- Turns with a sensor's lever and carries a magnet over an angle chip.
- Datum: z = 0 on the plate under its foot, along its axis.
- Housing: foot bore 13 mm, z 0 to 3.25; upper bore 10.22 mm at z 16.3, widening 0.6° a side down to z 13.2. Wanted: 0.1 to 0.3 mm play on the diameter, 0.05 to 0.3 mm endways.
- Lip seal for a 10 mm shaft, z 16.3 to 19.3.
- Lever hub: z 20.2 to 25.7, at most 9.5 mm across, one angle only; 1.5 mm cross pin at z 23.
- Magnet: 6 x 4 x 2.5 mm block, 1 to 3 mm above the chip's top at z -2. It must never turn in the rotor.
- Side load: up to 80 N at z 28.2.
- Greased, -40 to +95 °C, 50 million small strokes.
- 300,000 a year.

Small endless strokes under grease suit acetal, moulded in one piece and running directly in the housing.

The foot is 12.78 mm across and 3 mm high, so it has 0.22 mm of play on the diameter and 0.25 mm endways. The neck has the bore's own 0.6° draft and the same play. The two bearings lie 13.1 mm apart, and 80 N at the lever puts 162 N on the upper one, about 5 MPa.

The magnet lies in a rectangular pocket, so it cannot turn even if the fit slackens. Six small beads grip it by 0.1 mm each, and two lips are staked over its face, which sits about 2.8 mm above the chip.

The upper end has three flats and one round side, so the lever fits one way only. A core of up to 3.3 mm evens out the wall. The gate sits on a 0.3 mm flat in the foot's edge, off the bearing surface.

CAD program (FreeCAD, mm):

```python
"""Rotor. The plate under its foot, the brief's z = 0, lies at z = 1.8 here."""

import FreeCAD as App
import Part
from FreeCAD import Vector
from math import radians, tan

RIB_DRAFT = 0.6
PLAY = 0.2  # of moulded pieces in their seats, on the diameter
BEARING_PLAY, END_PLAY = 0.22, 0.25  # of the greased rotor, on the diameter and along the axis
NOSE_TOP = 21.1
JOURNAL_D = 10
FOOT_D = 13
FOOT_H = 3
GLAND_H = 3
GLAND_Z = NOSE_TOP - GLAND_H
PLATE_Z = 0.8
PLATE_T = 1
FOOT_Z = PLATE_Z + PLATE_T + END_PLAY / 2
CUP_FACE = 24
CUP_WALL = 2
CUP_ROOF = CUP_FACE - CUP_WALL
BOSS_TOP = 27.5
PIN_D = 1.5
PIN_Z = 24.8
KEY_D, KEY_FLATS, CORE_D = 9.5, 6.6, 3.3
MAGNET_L, MAGNET_W, MAGNET_H, MAGNET_LIP = 6, 4, 2.5, 0.7  # a block, so that it can't turn in the rotor; 2.8 above the chip
MAGNET_Z = FOOT_Z + MAGNET_LIP
POCKET_L, POCKET_W, POCKET_R, RECESS_D = MAGNET_L + PLAY, MAGNET_W + PLAY, 0.5, 10
BEAD_R, BEAD_GRIP, BEAD_PITCH = 0.3, 0.1, 4  # the magnet is pressed to the pocket's floor between six crush beads
STAKE_L, STAKE_SPAN, STAKE_GAP, STAKE_T = 4.5, 6.2, 2.8, 0.5  # two lips along the pocket, staked hot over the magnet
CORE_Z = MAGNET_Z + MAGNET_H + 1.5
GATE_FLAT = 0.3


def journal_r(z):
    """The rotor's radius at that height; its bore has the same draft."""
    return JOURNAL_D / 2 + (GLAND_Z - z) * tan(radians(RIB_DRAFT))


def rotor_key():
    """Three flats and a round side: the lever fits one way only."""
    flat = KEY_FLATS / 2
    height = BOSS_TOP - CUP_ROOF
    draft = height * tan(radians(RIB_DRAFT))
    top = flat - draft
    round_side = Part.makeCone(KEY_D / 2, KEY_D / 2 - draft, height, Vector(0, 0, CUP_ROOF))
    # the wedge narrows along Y, so it is turned upright
    flats = Part.makeWedge(
        -KEY_D, CUP_ROOF, -flat, -top, -KEY_D,
        flat, BOSS_TOP, flat, top, top,
    ).rotated(Vector(0, 0, 0), Vector(1, 0, 0), 90)
    return round_side.common(flats)


def rotor_body():
    """The rotor without the lips of the magnet's pocket."""
    foot, shoulder, beads = (FOOT_D - BEARING_PLAY) / 2, FOOT_Z + FOOT_H, 2 * (BEAD_R - BEAD_GRIP)

    # foot and journal
    profile = [
        (0, MAGNET_Z), (RECESS_D / 2, MAGNET_Z), (RECESS_D / 2 + 0.2, FOOT_Z), (foot, FOOT_Z), (foot, shoulder),
        *[(journal_r(z), z) for z in (shoulder, NOSE_TOP)], (KEY_D / 2, CUP_ROOF), (0, CUP_ROOF), (0, MAGNET_Z),
    ]
    wire = Part.makePolygon([Vector(x, 0, z) for x, z in profile])
    rotor = Part.Face(wire).revolve(Vector(0, 0, 0), Vector(0, 0, 1), 360)

    # the magnet's pocket
    pocket = Part.makeBox(POCKET_L, POCKET_W, MAGNET_H, Vector(-POCKET_L / 2, -POCKET_W / 2, MAGNET_Z))
    pocket = pocket.makeFillet(POCKET_R, [e for e in pocket.Edges if e.BoundBox.ZLength > MAGNET_H / 2])
    bead_x, bead_y = BEAD_PITCH / 2, (MAGNET_W + beads) / 2
    bead_points = [(x, y) for x in (-bead_x, bead_x) for y in (-bead_y, bead_y)]
    bead_points += [(x, 0) for x in (-(MAGNET_L + beads) / 2, (MAGNET_L + beads) / 2)]
    for x, y in bead_points:
        pocket = pocket.cut(Part.makeCylinder(BEAD_R, MAGNET_H, Vector(x, y, MAGNET_Z)))

    # a flat keeps the gate's scar off the bearing
    gate = Part.makeBox(2 * GATE_FLAT, FOOT_D, FOOT_H, Vector(foot - GATE_FLAT, -FOOT_D / 2, FOOT_Z))

    core = Part.makeCone(CORE_D / 2 - 0.25, CORE_D / 2, BOSS_TOP - CORE_Z, Vector(0, 0, CORE_Z))
    pin = Part.makeCylinder(PIN_D / 2, 2 * KEY_D, Vector(0, -KEY_D, PIN_Z), Vector(0, 1, 0))

    return rotor.cut(pocket).cut(gate).fuse(rotor_key()).cut(core).cut(pin)


gap = STAKE_GAP
high = STAKE_T

lips = [
    Part.makeBox(STAKE_L, (STAKE_SPAN - gap) / 2, high, Vector(-STAKE_L / 2, y, MAGNET_Z - high))
    for y in (-STAKE_SPAN / 2, gap / 2)
]

result = rotor_body().multiFuse(lips).removeSplitter()
Part.show(result)
```
